A drone's folding arm carries a rotor motor at x 71, y 2.5 from its pivot (mm; x along the arm, z 0 at the top of its root): base 16.4 across, seated at z -2.2, three M1.6 screws on a 10 circle, 1.25 N of thrust. It folds 115.5°, clockwise seen from above, on a fixed 5.2 post with a 7.4 thrust pad at z -8.5, while a spring presses an 8 mm cam, keyed to the post, with two opposite lobes, 0.6 high and along the open arm's y axis, down onto the root with up to 50 N, its disc's underside at z -4.1 at both stops. A fixed cap passes 0.3 above the root, to 12 from the pivot at the -y edge and 6 at the +y edge; a cover closes the arm from below at z -7.4 with 1.4 mm screws at (19, -1.2), (57, -1.2) and (74.3, 7.2). Five wires run from motor and light past the pivot; 100,000 a year, easily told from the opposite hand.

Thrust bends the root with 1.25 × 71 = 89 N mm, and knocks will be worse, so I take tough PC-ABS. The beam is a channel, 10.6 mm wide with 1.5 mm sides and open below. Wires drop in there, and the mould pulls straight along z.

The root is flat at z 0 and steps up to the beam along a slanted line, from x 7.5 on the +y side to 18.5 on the -y side, so it passes under the cap through the whole swing. A 5.4 mm bore runs on the post. Round its 7.4 mm hub I leave a ring 3.3 mm wide for the wires. The cam sits in an 8.25 mm pocket with two ramped notches 0.6 mm deep, placed so that it stands half way up a ramp at either stop and keeps pressing the arm home.

The motor's seat is 16.6 mm across with 1.8 mm under it for the screws. One raised pip marks the hand.

The part in CadQuery (millimetres):

```python
"""Rear left arm."""

from math import atan2, cos, radians, sin, tan
import cadquery as cq

WALL = 1.1
DRAFT = 1.0
LOW_DRAFT = 0.6
GAP = 0.2
PILOT = {1.4: 1.1, 1.7: 1.3, 2: 1.6}  # thread-forming screws: core holes
CLEAR = {1.4: 1.6, 1.6: 1.8, 1.7: 1.9, 2: 2.2}  # clearance holes
ARM_HALF = 5.3
ARM_DEPTH = 7.4
POD_OFF = 2.5
POD_R = 9.5
POD_TOP = 0
REAR = dict(length=71, step=(7.5, 18.5), fold=115.5)
BEAM_RISE, BEVEL_OUT, BEVEL_IN, BEVEL_SLOPE = 1.9, 2.7, 4.4, 0.8
GROOVES, GROOVE_FROM, GROOVE_PITCH, GROOVE_W, GROOVE_DEPTH = 4, 12.5, 3.5, 0.6, 0.2
DIMPLE_AT, DIMPLE_D = (8.3, -0.5), 1.5
PIP_D, PIP_PITCH, PIP_H, PIP_FROM, PIP_Y = 0.9, 1.5, 0.2, 11.5, 3.7  # marks for the hand: one pip on this arm and on its rotor blades, two on those of the opposite hand
ARM_BOTTOM = -ARM_DEPTH - WALL
BEAM_WALL = 1.5
SEAT_Z = -2.2
SEAT_T = 1.8
COVER_SCREW_Y = -1.2
COVER_SCREW_X = (19, 14)
POD_SCREW = (3.3, 4.7)
CUP_H = 1.2
POST_D = 5.2
HUB_D = 7.4
HUB_TOP = -6
WIRE_ROOM = 7
FIT = 0.2
CAM_D = 8
CREST_Z = -4.4
CAM_LIFT = 0.3
LOBE_H = 0.6
LOBE_HALF = 10
RAMP = 18
BASE_D = 16.4
MOTOR_PCD = 10


def slope(angle):
    return tan(radians(angle))


def rect(x0, x1, y0, y1):
    return [(x0, y0), (x1, y0), (x1, y1), (x0, y1)]


def outline(corners, z, inset):
    """A closed wire through counterclockwise corners (x, y, radius) at height z, moved inward by inset."""
    points = [cq.Vector(c[0], c[1], z) for c in corners]
    ends = []
    for k, p in enumerate(points):
        a, b = (p - points[k - 1]).normalized(), (points[(k + 1) % len(points)] - p).normalized()
        turn = atan2(a.cross(b).z, a.dot(b))
        p = p + cq.Vector(0, 0, 1).cross(a + b) * (inset / (1 + a.dot(b)))
        r = max(corners[k][2] - (inset if turn > 0 else -inset), 0.2) if any(corners[k][2:]) else 0
        run = r * tan(abs(turn) / 2)
        ends.append((p - a * run, p + (b - a).normalized() * (r / cos(turn / 2) - r), p + b * run) if r else (p, None, p))
    edges = []
    for (start, middle, end), following in zip(ends, ends[1:] + ends[:1]):
        if middle is not None:
            edges.append(cq.Edge.makeThreePointArc(start, middle, end))
        if (following[0] - end).Length > 1e-5:
            edges.append(cq.Edge.makeLine(end, following[0]))
    return cq.Wire.assembleEdges(edges)


def drafted(corners, z0, z1, draft=DRAFT, inset=0.0, at=None):
    """A prism that narrows from z0 to z1; the outline holds at the height at (z0 if left out)."""
    rate = slope(draft) * (1 if z1 > z0 else -1)
    level = z0 if at is None else at
    wires = [outline(corners, z, inset + (z - level) * rate) for z in (z0, z1)]
    return cq.Workplane(obj=cq.Solid.makeLoft(wires, True))


def posts(points, z0, z1, d, draft=0):
    """Round posts from z0 to z1, d across at z1."""
    if not draft:
        return cq.Workplane("XY", origin=(0, 0, z0)).pushPoints(points).circle(d / 2).extrude(z1 - z0)
    height = abs(z1 - z0)
    return cq.Workplane("XY").newObject([
        cq.Solid.makeCone(d / 2 + height * slope(draft), d / 2, height, cq.Vector(x, y, z0), cq.Vector(0, 0, z1 - z0))
        for x, y in points
    ])


def beam_top(arm, x):
    return BEAM_RISE + (POD_TOP - 0.05 - BEAM_RISE) * x / (arm["length"] - POD_R + 2)


def beam_roof(arm, wall=0.0):
    """All that lies under the beam's top and its two bevels."""
    def section(x):
        top, near = beam_top(arm, x) - wall, wall * 0.35
        points = [
            (x, -BEVEL_IN + near, top),
            (x, BEVEL_OUT - near, top),
            (x, BEVEL_OUT - near + 15, top - 15 * BEVEL_SLOPE),
            (x, -BEVEL_IN + near - 15, top - 15 * BEVEL_SLOPE),
        ]
        return cq.Wire.makePolygon([cq.Vector(*p) for p in points], close=True)
    return cq.Workplane(obj=cq.Solid.makeLoft([section(-10), section(arm["length"])], True))


def arm_plan(arm, start=-ARM_HALF, r=ARM_HALF):
    length = arm["length"]
    return [(start, -ARM_HALF, r), (length - 8, -ARM_HALF, 12), (length - 1, -6.6), (length - 5.5, 9.9), (length - 11.5, ARM_HALF, 6), (start, ARM_HALF, r)]


def root_flat(arm):
    outer, inner = arm["step"]
    return [(-12, -2 * ARM_HALF), (inner + (inner - outer) / 2, -2 * ARM_HALF), (outer - (inner - outer) / 2, 2 * ARM_HALF), (-12, 2 * ARM_HALF)]


def lobe(z, r, half):
    """A sector under z with helical flanks: a notch that a lobe of the cam runs in. half is the half angle at the tip."""
    def wedge(angle, level):
        rays = [(1.5, -angle), (2 * r, -angle), (2 * r, 0), (2 * r, angle), (1.5, angle)]
        return cq.Wire.makePolygon([cq.Vector(reach * cos(radians(a)), reach * sin(radians(a)), level) for reach, a in rays], close=True)
    sector = cq.Solid.makeLoft([wedge(half, z - LOBE_H), wedge(half + RAMP, z)], True)
    return cq.Workplane("XY", origin=(0, 0, z - 2)).circle(r).extrude(3).intersect(cq.Workplane(obj=sector))


arm = REAR

length, pod, inner = arm["length"], [(arm["length"], POD_OFF)], ARM_HALF - BEAM_WALL
cover_screws = [
    (COVER_SCREW_X[0], COVER_SCREW_Y),
    (length - COVER_SCREW_X[1], COVER_SCREW_Y),
    (length + POD_SCREW[0], POD_OFF + POD_SCREW[1]),
]
notch_half, journal = LOBE_HALF + 90 - RAMP * CAM_LIFT / LOBE_H - arm["fold"] / 2, (POST_D + FIT) / 2

channel = (
    drafted(rect(ARM_HALF + 0.1, length - POD_R, -inner, inner), -ARM_DEPTH, BEAM_RISE)
    .intersect(beam_roof(arm, BEAM_WALL))
    .cut(drafted(root_flat(arm), 3, -BEAM_WALL, 45, -0.5, at=-BEAM_WALL))
    .union(drafted(rect(length - POD_R - 1, length, -inner + 0.05, inner - 0.05), -ARM_DEPTH, SEAT_Z - SEAT_T))
    .union(posts(pod, -ARM_DEPTH, SEAT_Z - SEAT_T, 2 * (POD_R - WALL - 0.08), DRAFT))
    .cut(posts(cover_screws, 3, -ARM_DEPTH + CUP_H, 3.1, DRAFT))
)
for x, y in cover_screws[:2]:  # ribs that tie the bosses to the wall
    channel = channel.cut(drafted(rect(x - 0.55, x + 0.55, -ARM_HALF, y), 3, -ARM_DEPTH + CUP_H + 0.5, LOW_DRAFT))

part = (
    drafted(arm_plan(arm), -ARM_DEPTH, BEAM_RISE + 1)
    .intersect(beam_roof(arm))
    .cut(drafted(root_flat(arm), 3, 0, 45, at=0))
    .union(posts(pod, -ARM_DEPTH, POD_TOP, 2 * (POD_R - (ARM_DEPTH + POD_TOP) * slope(DRAFT)), DRAFT))
    .cut(channel)
)

part = part.cut(posts(pod, POD_TOP + 1, SEAT_Z, BASE_D + GAP, DRAFT))  # motor seat
motor_screws = (
    cq.Workplane("XY", origin=(length, POD_OFF, SEAT_Z))
    .polarArray(MOTOR_PCD / 2, 0, 360, 3)
    .circle(CLEAR[1.6] / 2)
    .extrude(-SEAT_T)
)
part = part.cut(motor_screws).cut(posts(pod, SEAT_Z, SEAT_Z - SEAT_T, 4.5))
motor_leads = (
    cq.Workplane("XY", origin=(length - 5.9, POD_OFF, SEAT_Z - SEAT_T / 2))
    .box(3.8, 3.4, SEAT_T)
    .edges("|Z")
    .fillet(1)
)
part = part.cut(motor_leads)

part = part.cut(posts([(0, 0)], -ARM_DEPTH, HUB_TOP, 2 * WIRE_ROOM))  # the wires pass beside the hub
part = part.union(posts([(0, 0)], HUB_TOP, ARM_BOTTOM, HUB_D, DRAFT))
part = part.cut(posts([(0, 0)], 0, CREST_Z, CAM_D + 0.25, LOW_DRAFT))
notch = lobe(CREST_Z, CAM_D / 2 + 0.1, notch_half)
for turn in (0, 180):
    part = part.cut(notch.rotate((0, 0, 0), (0, 0, 1), arm["fold"] / 2 + turn))
journal_bore = (
    cq.Workplane("XZ")
    .polyline([
        (0, CREST_Z),
        (journal, CREST_Z),
        (journal, CREST_Z - LOBE_H - GAP),
        (journal + 0.03, ARM_BOTTOM + 0.2),
        (journal + 0.2, ARM_BOTTOM),
        (0, ARM_BOTTOM),
    ])
    .close()
    .revolve(360, (0, 0), (0, 1))
)
part = part.cut(journal_bore)

part = part.cut(posts(cover_screws, -ARM_DEPTH, -1.6, PILOT[1.4]))
part = part.cut(posts([DIMPLE_AT], 1, -0.25, DIMPLE_D))
for k in range(GROOVES):
    x = length - GROOVE_FROM - k * GROOVE_PITCH
    corners = rect(-GROOVE_W / 2, GROOVE_W / 2, -BEVEL_IN + 0.6, BEVEL_OUT - 0.4)
    groove = (
        cq.Workplane("XY", origin=(0, 0, 3))
        .polyline([(x + dx + 0.15 * y, y) for dx, y in corners])
        .close()
        .extrude(beam_top(arm, x) - GROOVE_DEPTH - 3)
    )
    part = part.cut(groove)

pip_x = length - PIP_FROM - PIP_PITCH
bevel = beam_top(arm, pip_x) - (PIP_Y - BEVEL_OUT) * BEVEL_SLOPE
part = part.union(posts([(pip_x, PIP_Y)], bevel - 0.6, bevel + PIP_H, PIP_D))

result = part
```
